The fixed closing button of a hydrogen coupling needs a support that reaches through the coupling's spring. The support starts at a perforated floor, 10 mm thick, with a central M6 thread right through; the floor's upper face is the datum. At 121.2 mm above it is the lower face of the button's guide, with an M6 thread 11.5 mm deep; the guide has spanner flats 7 mm across. Floor and guide are of stainless steel 316. The surrounding spring is 15 mm inside, and liquid hydrogen flows between the two; the line's valve has an 8 mm bore and should stay the narrower passage. With the coupling shut and 16 bar in the line, the pull is about 750 N. Both joints must stay locked at 20 K and still be undone for service. Sixteen are required yearly.

A plain rod with a stud at each end does the job. It is turned from bright stainless steel 316 bar, and because the ends are alike one program makes both.

The 8 mm shank is 121.2 mm long between its shoulders. Inside the 15 mm spring it leaves π/4 x (15² - 8²) = 126 mm² for the flow, against 50 mm² in the valve. Each M6 stud is 10 mm long, which fills the floor's thread without standing out below.

A relief of 4.5 mm lets each shoulder tighten fully. The whole pull passes through it, and 750 N over 15.9 mm² gives 47 MPa on top of the tightening.

A pocket 2 mm across and 2 mm deep is drilled in each thread, 6 mm from the shoulder. It holds a small plastic pellet that locks the joint by friction, so the rod can be unscrewed again. Bare 316 threads would seize in the 316 of floor and guide, so both studs get a dry lubricant film before the pellets go in. The round shank gives a spanner no hold: the guide's flats turn the rod, and if the guide comes off first, the freed stud lies 14 mm below the coupling body's rim, where a 30 mm long M6 nut turns it, locked by a screw tightened hard against the stud's end.

The part in CadQuery (millimetres):

```python
"""Button rod. The origin is the middle of the shank: the floor's upper face is at z = -60.6, and the guide is toward +z."""

import cadquery as cq

JACKET_TO = 585
PELLET_D = 2
PELLET_POCKET = 2
ROD_PELLET = 6
HEAD_FROM = 620
HEAD_L = 36
LAND_SINK = 0.3
FACE_Z = HEAD_L - LAND_SINK
TAIL_L = 75
BUTTON_L = 12.5
DISC_Z = FACE_Z - BUTTON_L  # the guide's upper face, from HEAD_FROM
STEADY_L = 45
SPRING_FITTED = 68
SPIDER_Z = HEAD_FROM - TAIL_L - SPRING_FITTED - JACKET_TO
ROD_D = 8
ROD_THREAD = 6
ROD_END = 10
ROD_RELIEF_D = 4.5
ROD_RELIEF = 2
ROD_L = HEAD_FROM + DISC_Z - STEADY_L - JACKET_TO - SPIDER_Z


def stud(z, length):
    """An M6 stud with its relief, from a shoulder at z."""
    return (
        cq.Workplane("XY", origin=(0, 0, z))
        .circle(ROD_RELIEF_D / 2)
        .extrude(ROD_RELIEF)
        .faces(">Z")
        .workplane()
        .circle(ROD_THREAD / 2)
        .extrude(length - ROD_RELIEF)
        .faces(">Z")
        .chamfer(0.7)
    )


rod_stud = stud(ROD_L / 2, ROD_END)

# The pockets' floors are PELLET_POCKET below the thread's outside.
rod_pockets = (
    cq.Workplane("YZ", origin=(ROD_THREAD / 2 - PELLET_POCKET, 0, 0))
    .pushPoints([(0, end * (ROD_L / 2 + ROD_PELLET)) for end in (-1, 1)])
    .circle(PELLET_D / 2)
    .extrude(ROD_THREAD)
)

rod = (
    cq.Workplane("XY")
    .cylinder(ROD_L, ROD_D / 2)
    .union(rod_stud)
    .union(rod_stud.mirror("XY"))
    .cut(rod_pockets)
)

result = rod
```
